The tail of a 35 kg drone needs a bulkhead that carries its petrol engine. Take the crankshaft axis as datum. Four M5 mounting screws come in from behind at 46 mm to either side and 45 mm above and below, each through a 15 mm washer. The engine weighs 2.6 kg, 150 N in the worst gust, safety factor included, with its centre 115 mm behind the bulkhead, and thrust adds 100 N forwards.

The part fits inside a squarish oval shell, about 140 mm wide and reaching 74 mm below the axis. A removable lid starts 62 mm above it. The lid's screws go into a bracket, 68 mm wide and 12 mm high, that is glued to the bulkhead's front face with its top 61 mm above the axis. Two lengthwise webs, 3 mm thick with inner faces 122 mm apart, end here in tabs 24 mm high, centred on the axis. Three 18 mm rubber sleeves pass through: two on the axis at 46 mm either side, one 20 mm left and 33 mm up. There is petrol and oil about. We build 200 a year.

The gust load gives 150 x 115 / 90 / 2 = 96 N on each screw. With a quarter of the thrust that is about 121 N on the 143 mm² of wood under a washer, or 0.8 MPa, which wood carries easily. So I use 6 mm plywood, laser-cut and varnished against petrol. It bonds well to shell and webs, and its thickness takes the 5.5 mm barrel of an M5 tee nut, hence the 6.5 mm holes.

The outline follows the shell with 0.1 mm for glue and is cut flat at 61 mm above the axis, just under the lid. The web slots are 4.4 mm wide, the narrowest our laser cuts in this thickness. Their slack lies inboard, so that 6 mm of wood remains outside them. The sleeves get plain 18 mm holes, with nearly 5 mm left between the outer ones and the slots.

CAD program (CadQuery, mm):

```python
"""Firewall, drawn flat: x runs to the right and y up, with the crankshaft axis at x = 0, y = 355; z runs aft from the front face."""

import math
import cadquery as cq

BODY_WALL = 1.0
BOND = 0.1  # glue line inside a skin
DRAFT = 0.03  # at crown and keel, and on the tail's end
NOSE, TAIL, TAIL_R = 1818, 52, 12
BODY = [(NOSE, 0, 351, 351, 351), (1795, 35, 320, 383, 350), (1735, 68, 291, 414, 348), (1600, 112, 255, 473, 346), (1400, 151, 224, 526, 349),
        (1150, 169, 214, 547, 355), (900, 166, 225, 534, 360), (650, 146, 247, 503, 362), (450, 119, 261, 476, 360), (250, 93, 271, 449, 358), (TAIL, 70, 280, 428, 355)]
FULL_TOP, FULL_BELLY, FULL_TAIL, SQUARE_FROM = 2.3, 2.9, 3.5, 480  # 2 is an ellipse, more is squarer
PLY, THICK_PLY, PLAY = 3, 6, 0.2
THRUST_Z = 355
MOUNT_X = 46
MOUNT_Z = 45
TAIL_HOLE = 18
LEAD_SLEEVES, FUEL_SLEEVE = [(MOUNT_X, THRUST_Z), (-MOUNT_X, THRUST_Z)], (-20, 388)  # leads and petrol leave the tail by rubber sleeves of their own
FIREWALL_Y = 65
TAB = 24
TAIL_WEB_X = 61
BRACKET_Z = 404
BRACKET_T = 12


def spline(rows):
    """A fair curve through rows of numbers, as a function of their first column."""
    s, n = [r[0] for r in rows], len(rows)
    h, bends = [b - a for a, b in zip(s, s[1:])], []
    for v in list(zip(*rows))[1:]:
        c, m = [0.0] * n, [0.0] * n
        for i in range(1, n - 1):
            pivot = 2 * (h[i - 1] + h[i]) - h[i - 1] * c[i - 1]
            c[i], m[i] = h[i] / pivot, (6 * ((v[i + 1] - v[i]) / h[i] - (v[i] - v[i - 1]) / h[i - 1]) - h[i - 1] * m[i - 1]) / pivot
        for i in range(n - 2, 0, -1):
            m[i] -= c[i] * m[i + 1]
        bends.append((v, m))

    def at(t):
        i = min(max(sum(knot <= t for knot in s) - 1, 0), n - 2)
        b = (t - s[i]) / h[i]
        return [(1 - b) * v[i] + b * v[i + 1] + (((1 - b) ** 3 - 1 + b) * m[i] + (b ** 3 - b) * m[i + 1]) * h[i] ** 2 / 6 for v, m in bends]
    return at


def steps(a, b, count):
    return [a + (b - a) * i / (count - 1) for i in range(count)]


def inside(sizes, t, inset, inward):
    """The sizes of the section at t, each moved inward by a wall that is measured square to the surface."""
    return [v + way * inset * math.hypot(1, (b - a) / 0.02) for v, a, b, way in zip(sizes(t), sizes(t - 0.01), sizes(t + 0.01), inward)]


def oval(turn, half, low, high, mid, top, belly):
    """A point (x, z) of a full oval section, with draft at crown and keel."""
    c, s = math.cos(turn), math.sin(turn)
    n = top if s > 0 else belly
    r = (abs(c) ** n + abs(s) ** n) ** (-1 / n)
    return half * r * c, mid + ((high - mid if s > 0 else mid - low) - DRAFT * half * r * abs(c)) * r * s


def half_oval(sizes, inset):
    """Half an oval, closed a little past the centre plane."""
    half, low, high = sizes[:3]
    past = min(0.2 * half, 2 + inset)
    points = [oval(a, *sizes) for a in steps(-math.pi / 2, math.pi / 2, 17)]
    points[0], points[-1] = (-past, low - DRAFT * past), (-past, high + DRAFT * past)
    ways = []
    for k, way in ((0, 1), (16, -1)):
        length = math.dist(points[k], points[k + way])
        ways.append((way * length, DRAFT * length))
    return cq.Workplane("XY").spline(points, tangents=ways, parameters=list(range(17)), scale=False).close()


body_curve = spline([(math.sqrt(NOSE - y), *sizes) for y, *sizes in BODY])


def body_sizes(y, inset=0.0):
    """Half width, belly, crown, widest line and fullness at y."""
    half, low, high, mid = inside(lambda t: body_curve(math.sqrt(NOSE - t)), y, inset, (-1, 1, -1, 0))
    r, ahead = max(TAIL_R - inset, 0), max(TAIL + TAIL_R - y, 0)
    shoulder = r - math.sqrt(max(r * r - ahead * ahead, 0))
    square = (max(SQUARE_FROM - y, 0) / (SQUARE_FROM - TAIL)) ** 2
    return half - shoulder, low + shoulder, high - shoulder, mid, *(n + (FULL_TAIL - n) * square for n in (FULL_TOP, FULL_BELLY))


def snug_oval(ends, inset):
    """Half the oval (x, z) that lies within both of two sections."""
    a, b = ends
    return half_oval((min(a[0], b[0]), max(a[1], b[1]), min(a[2], b[2]), *a[3:]), inset)


def hull_section(y, t, inset):
    """Half the oval (x, z) that fits inside the body over a thickness t."""
    return snug_oval([body_sizes(y - (2 if y == FIREWALL_Y else 0), inset), body_sizes(y + t, inset)], inset)


def band(low, high):
    """The right half of a band across the body."""
    return cq.Workplane("XY").moveTo(125, (low + high) / 2).rect(250, high - low)


slot_x = TAIL_WEB_X + PLY / 2 - 0.6
slots = (
    cq.Workplane("XY")
    .pushPoints([(slot_x, THRUST_Z), (-slot_x, THRUST_Z)])
    .rect(PLY + 1.2 + PLAY, TAB + PLAY)  # as narrow as the laser cuts
    .extrude(THICK_PLY)
)
mount_holes = (
    cq.Workplane("XY", origin=(0, THRUST_Z, 0))
    .rarray(2 * MOUNT_X, 2 * MOUNT_Z, 2, 2)
    .circle(3.25)
    .extrude(THICK_PLY)
)
sleeve_holes = (
    cq.Workplane("XY")
    .pushPoints([*LEAD_SLEEVES, FUEL_SLEEVE])
    .circle(TAIL_HOLE / 2)
    .extrude(THICK_PLY)
)

result = (
    hull_section(FIREWALL_Y, THICK_PLY, BODY_WALL + BOND)
    .extrude(THICK_PLY)
    .intersect(band(200, BRACKET_Z + BRACKET_T).extrude(THICK_PLY))
    .mirror("YZ", union=True)
    .cut(slots)
    .cut(mount_holes)
    .cut(sleeve_holes)
)
```
